A pane-handling head slides 50 mm to either side of its middle on a carriage. This bar belongs to the carriage and gives the head's spring plunger something to lock into, at the middle, at both ends and in between.

It spans two steel side plates 280 mm apart, to which it is welded. The plunger has a 10 mm pin that moves square to the bar and reaches 9 mm beyond the rear face of the sliding plate that carries it. That face passes in front of the bar. The underside of a sliding block runs 20 mm above the plunger's line.

The latch must hold about 450 N sideways, from a sloping floor and a push. Operators work it by feel, in gloves. 150 a year.

The bar is a row of holes in a strip 280 mm long, 32 mm high and 12 mm thick. Centred on the plunger's line, it reaches 16 mm up and stays 4 mm below the sliding block.

Five holes stand 25 mm apart, from 50 mm left to 50 mm right. They are 10.5 mm across for the 10 mm pin, so it drops in by feel with little rattle.

The front face is set 1.5 mm behind the sliding plate. The pin then enters by 7.5 mm, of which 6.5 mm is at full diameter, and 450 N on 10 x 6.5 mm bears with 7 MPa. The load runs along the bar into its end welds, so bending is no concern. The 12 mm thickness takes the full entry of the pin and stays straight when welded.

S355 plate, laser cut with its holes.

CAD program (build123d, mm):

```python
"""Latch bar."""

from build123d import *

SHIFT_BLOCK = (90, 66, 180)
SHIFT = 50
SHIFT_ROD_L = SHIFT_BLOCK[2] + 2 * SHIFT
LATCH_BAR = (32, 12)
PLUNGER_PLAY = 0.5
PLUNGER = (10, 16, 19, 12, 22)
PLUNGER_HOLE = PLUNGER[0] + PLUNGER_PLAY


def drill(points, d, plane=Plane.XY, depth=None):
    with Locations(*(Location(plane) * Pos(*p) for p in points)):
        Hole(d / 2, depth)


with BuildPart() as part:
    with BuildSketch():
        Rectangle(SHIFT_ROD_L, LATCH_BAR[0])
    extrude(amount=LATCH_BAR[1])
    drill([(k * SHIFT / 2, 0) for k in range(-2, 3)], PLUNGER_HOLE)

result = part.part
```
